Each of the rover's two cameras needs something to hold its lens barrel square and central in front of the sensor. That makes four a year.

Work from the front face of the camera plate, on the optical axis. The plate is 58 mm square and 4 thick, with a 17 hole in the middle and four M2.5 threads on a 39 circle, at the top, bottom and sides. Four M2.5 cap heads, 4.5 across and 2.5 high, already stand on it at (±13.5, ±13.5).

The barrel has an M16 × 1 spigot, 8 long, whose last 2 under the shoulder are relieved. A focus shim, 16 × 22 × 0.5, goes under that shoulder, which must come to rest 5.5 in front of the plate. Barrel, lens and hood weigh about 70 g, and launch reaches 20 g.

The cap heads sit on the diagonals and the free threads on the upright and level lines, so the mount is a cross. It is milled from 6061 plate.

It is 5 thick: with the 0.5 shim that puts the barrel's shoulder at 5.5. The M16 × 1 thread runs right through, and 3.5 of it engages once the relief and shim are taken off. At 20 g the lens pulls only 0.07 × 9.81 × 20 = 14 N, so a short thread is enough.

The middle is a 26 disc, which supports the whole 22 shim and passes the cap heads with 3.8 to spare. The four arms are 9 wide with round ends, and 4.5 fillets blend them into the disc and suit an ordinary end mill. Holes of 2.9 take M2.5 × 8 screws, which reach 3 into the plate. The mount goes on before the barrel, so the screws are open to the key.

The part in CadQuery (millimetres):

```python
"""Lens mount."""

import math
import cadquery as cq

LOBE_R = 19.5
MOUNT_T = 5
CLEAR = {2: 2.4, 2.5: 2.9, 3: 3.4, 4: 4.5, 5: 5.5}


def at_radius(edge, r):
    c = edge.Center()
    return abs(math.hypot(c.x, c.y) - r) < 0.01


cross = (
    cq.Workplane("XY")
    .circle(13)
    .extrude(MOUNT_T)
    .union(cq.Workplane("XY").slot2D(2 * LOBE_R + 9, 9).extrude(MOUNT_T))
    .union(cq.Workplane("XY").slot2D(2 * LOBE_R + 9, 9, 90).extrude(MOUNT_T))
    .edges("|Z")
    .filter(lambda e: at_radius(e, 13))
    .fillet(4.5)
)

mount = (
    cross.faces(">Z")
    .workplane(origin=(0, 0, MOUNT_T))
    .hole(16)
    .faces(">Z")
    .workplane(origin=(0, 0, MOUNT_T))
    .polarArray(LOBE_R, 0, 360, 4)
    .hole(CLEAR[2.5])
)

result = mount
```
